If a limit switch fails, the nut of a ball screw runs into the foot of its cylinder. This part has to end the stroke gently.

- Energy to absorb: 11 J, while the motor goes on pushing with up to 7.5 kN.
- Force allowed: 20 kN, the limit of the screw's bearings.
- Seat below: a 36 mm bore, 2 mm deep, with a groove of 37.4 mm diameter and 1.2 mm height at its floor.
- The 20 mm screw turns through the middle.
- The nut's flat face comes down from above. Six screw heads stand 6 mm proud of it, their inner edges 18.5 mm from the axis, and must never touch the seat.
- The part must stay in place without glue or screws, among grease.
- 360 a year.

Energy and force limit set the stiffness, and the screw heads set the height. I turn the ring from polyurethane bar of 60 Shore D, with a modulus of about 120 MPa; 360 a year do not call for a mould.

The body is 35.7 mm outside, which passes inside the screw heads by 0.65 mm until it is squeezed, and 23 mm inside, 1.5 mm clear of the screw. That is 585 mm² over 20 mm of length, or 3.5 kN/mm. Absorbing 11 J against 7.5 kN of thrust then takes 5.4 mm and 19 kN, just inside the limit. The ring then bulges against the screw heads, so this is still to be tested.

With 2 mm sunk in the seat, 18 mm stands up. The heads stop 12 mm short of the seat at first touch and 6.6 mm short at full squeeze.

A barb at the foot, 37.2 mm in diameter and 1.1 mm high, snaps into the groove.

The model, in CadQuery:

```python
"""Lower bumper."""

import cadquery as cq

LOW_BUMPER = (23, 36, 20)
BARB = (0.6, 1.1)

bore, seat, length = LOW_BUMPER
body, barb = seat - 0.3, seat + 2 * BARB[0]

# Outside and inside, from the barbed foot up
bumper = (
    cq.Workplane("XZ")
    .polyline(
        [
            (body / 2, 0),
            (barb / 2, BARB[1] - 0.2),
            (barb / 2, BARB[1]),
            (body / 2, BARB[1]),
            (body / 2, length),
            (bore / 2, length),
            (bore / 2, 0),
        ]
    )
    .close()
    .revolve(360, (0, 0, 0), (0, 1, 0))
)

# Both top rims, then the foot of the bore
bumper = bumper.faces(">Z").edges().chamfer(0.3)
bumper = bumper.faces("<Z").edges(cq.selectors.RadiusNthSelector(0)).chamfer(0.3)

result = bumper
```
